Covers the brake and encoders of a robot's wrist drive, centres the read head, and leads the drive board's heat down into the motor casing. Datum: the casing's seat, z = 0, on the joint's axis.

- Casing: Ø56.6, with a Ø49.92 pilot 2 mm high. Five M3 threads on Ø44.8 at 20°, 45°, 125°, 180° and 278°.
- Inside: brake Ø40 up to z = 14; scale rings Ø32.4 up to z = 16.9; a turning hub of Ø18 up to z = 21.5.
- Read head: Ø40.6, 2.5 mm thick, from z = 17.5. Its register is to lie within 0.03 mm of the pilot's bore. Three M2 screws from below on Ø37.2 at 40°, 160° and 280°.
- A flat carrier plate lies on top at z = 23.
- Motor leads rise near 217°. The brake lead (z = 12.5) leaves at 353°, the encoder ribbon (z = 18.2) at 336°.
- 4,500 a year.

The read head must share the casing's axis, and heat must cross the same part, so I make it a solid aluminium cup, turned from 6061-T6. The bore for the pilot and the register for the head can then be held to 0.03 mm of each other. Play comes on top: 0.04 mm at the pilot and 0.02 mm at the register as drawn, so the head can sit 0.06 mm off the casing's axis even when the two are true. It scans its rings all round, which evens most of that out.

The wall is 3.3 mm, as wide as the casing's seat, for the fullest contact. It clears the brake by 5 mm all round, and the M3 screws run down in that space. The lid is 3 mm thick over the head and takes its M2 threads. A register 1 mm deep centres the head, and a Ø19.2 eye lets the hub turn with 0.6 mm to spare.

Two ways 14 mm wide are milled from the top, 12 mm down to z = 11. One lets the motor leads up. The other reaches just below the brake's lead, so both signal leads go out sideways. Below z = 11 the wall is a closed ring, so every lead must be fed through its way before the cup is set down. They cost some of the wall's heat path, but the rest of the ring stays whole.

CAD program (CadQuery, mm):

```python
"""Small encoder housing. z = 0 is the branch's axis here; the casing's seat, the brief's z = 0, lies at z = 16."""

import math
import cadquery as cq

CLEARANCE = {3: 3.4}
SLIP = 0.02
LEAD_IN = 0.4
BORE_RELIEF = 0.3
PILOT = 2
AIR = 0.6
RING_FACE = 2.9
HEAD = 2.5
LID = 3
RING_HUB_WALL, HEAD_REGISTER, HEAD_ANGLES = 3, 1, (40, 160, 280)
CUP_ANGLES, CARRIER_ANGLES, LEAD_WAY, LEAD_WAY_DEPTH, LEAD_WAY_ROUND = (20, 180), (45, 125, 278), 14, 12, 3.5
CHORD_SOCKETS = dict(brake=-4, encoder=-13.5)


class Size:
    """One size of joint. z runs along its axis from the branch's axis toward the cap, x along the branch."""

    def __init_subclass__(s):
        s.bore_r = s.gear_r + BORE_RELIEF
        s.casing_r = s.stator_r + s.casing_wall
        s.brake_top = s.back + s.brake_height
        s.tube_r = s.tube_bearing[0] / 2
        s.ring_hub_r = s.tube_r + RING_HUB_WALL
        s.head_foot = s.brake_top + RING_FACE + AIR
        s.carrier = s.head_foot + HEAD + LID
        s.cup_screw_r = s.stator_r - 2.6  # the motor's leads come up on this circle too
        s.drop_r = (s.casing_r + s.bore_r) / 2 + 1.1  # where leads go down between drive and housing


class Small(Size):
    """J4 to J6: strain wave gear of size 14."""

    gear_r = 35
    stator_r, casing_wall, back = 25, 3.3, 18
    tube_bearing = (12, 18, 4)
    brake_height = 12
    head_r, head_screw_r = 20.3, 18.6
    motor_mouth = (-2, -13.5)


def polar(r, angle):
    return r * math.cos(math.radians(angle)), r * math.sin(math.radians(angle))


def on_circle(r, y, side=1):
    return side * math.sqrt(r * r - y * y), y


def lead_way_angles(s):
    """One way for the motor's leads, one for those of brake and encoders."""
    spots = (on_circle(s.cup_screw_r, s.motor_mouth[1], -1), on_circle(s.drop_r, (CHORD_SOCKETS["brake"] + CHORD_SOCKETS["encoder"]) / 2))
    return [round(math.degrees(math.atan2(y, x))) % 360 for x, y in spots]


def lead_way_floor(s):
    return s.stator_r - 5


def lead_way(s):
    return (
        cq.Workplane("XY", origin=(0, 0, s.carrier))
        .center(lead_way_floor(s) + 10, 0)
        .rect(20, LEAD_WAY)
        .extrude(-LEAD_WAY_DEPTH)
        .edges("|Z")
        .fillet(LEAD_WAY_ROUND)
    )


def encoder_housing_section(s):
    """A cup over brake and encoders. It centres the read head on the casing's pilot, and leads the drive board's heat down into casing and housing."""
    foot, floor, eye, register = s.back - PILOT, s.head_foot + HEAD, s.ring_hub_r + AIR, s.head_r + SLIP
    return cq.Workplane("XZ").polyline([
        (s.stator_r, foot + LEAD_IN),
        (s.stator_r + LEAD_IN, foot),
        (s.casing_r - 0.3, foot),
        (s.casing_r, foot + 0.3),
        (s.casing_r, s.carrier - 0.5),
        (s.casing_r - 0.5, s.carrier),
        (eye, s.carrier),
        (eye, floor),
        (register, floor),
        (register, floor - HEAD_REGISTER + 0.3),
        (register + 0.3, floor - HEAD_REGISTER),
        (s.stator_r, floor - HEAD_REGISTER),
    ]).close()


s = Small

part = encoder_housing_section(s).revolve(360, (0, 0, 0), (0, 1, 0))

part = (
    part.faces(">Z").workplane(origin=(0, 0, 0))
    .pushPoints([polar(s.cup_screw_r, a) for a in sorted(CUP_ANGLES + CARRIER_ANGLES)])
    .hole(CLEARANCE[3])
    .faces(">Z").workplane(origin=(0, 0, 0))
    .pushPoints([polar(s.head_screw_r, a) for a in HEAD_ANGLES])
    .hole(2)
)

for angle in lead_way_angles(s):
    part = part.cut(lead_way(s).rotate((0, 0, 0), (0, 0, 1), angle))

result = part
```
